We need the member that ties the two guide beams of a laser cutter's bed together. Heights are from the floor. The beams are 200 mm square steel tube, from 470 to 670, with posts of the same width under them, and their inner faces stand 1800 mm apart. The underside of the cutting table passes at 660. An extraction duct 300 mm wide crosses below in the middle. It is open at the top, its edges are at 450, and your member has to close it there.

Two of the three members in each machine carry lifting eyes on one flank, 620 mm either side of the middle. The machine may weigh 4 t, and a crooked sling can put all of it on two eyes, so take 19.6 kN on each. Hot slag falls on the member. The welded bed is stress relieved in a furnace at 600 °C. Three per machine, 450 a year.

The member has to fill the height between duct and table, 450 to 660, and stay square to the beams. A rectangular S235 tube, 100 wide, 200 high and 10 thick, reaches from 450 to 650. It closes the duct with its flat underside and leaves 10 mm under the table.

Lifting bends it by 19,600 N x 280 mm = 5.5 kN m. With a section modulus of about 260,000 mm³ that is 21 MPa. A 100 mm square tube would also survive the lift, but it has under a fifth of the stiffness, would not reach from duct to table, and would hold the beams less firmly at the corners.

It is sawn square to 1800 mm and welded in all round, so slag and dust cannot get inside.

Without a vent, that also shuts the air in. At 600 °C its pressure triples to about 3 bar, which can bulge the walls or burst a weld in the furnace. So the tube has an 8 mm vent hole through one flank, at half height and 300 mm from the middle. There it is clear of the duct, and lifting hardly loads the wall. The tube is welded in with this flank away from the lifting eyes.

After the furnace a steel plug is driven in flush, to keep slag and dust out. The flank can be reached from above for that. The underside leaves no room to swing a hammer, since a tie runs 150 mm below.

The model, in build123d:

```python
"""Cross member. The origin is the middle of the tube, 550 above the floor; y runs from beam to beam, z is up."""

from build123d import *

BED_HALF = 1100
TUBE_WIDE = 200
TUBE_NARROW = 100
TUBE_WALL = 10
INNER_Y = BED_HALF - TUBE_WIDE
VENT_D, VENT_Y = 8, 300  # lets the air out in the furnace, and is plugged afterwards
CUT = Mode.SUBTRACT


def box_tube(plane, width, height, wall, length):
    with BuildSketch(plane) as section:
        RectangleRounded(width, height, 1.5 * wall)
        RectangleRounded(width - 2 * wall, height - 2 * wall, 0.5 * wall, mode=CUT)
    extrude(section.sketch, length / 2, both=True)


with BuildPart() as member:
    box_tube(Plane.XZ, TUBE_NARROW, TUBE_WIDE, TUBE_WALL, 2 * INNER_Y)
    with Locations(((TUBE_WALL - TUBE_NARROW) / 2, VENT_Y, 0)):  # through the flank away from the lifting eyes
        Cylinder(VENT_D / 2, 2 * TUBE_WALL, rotation=(0, 90, 0), mode=CUT)

result = member.part
```
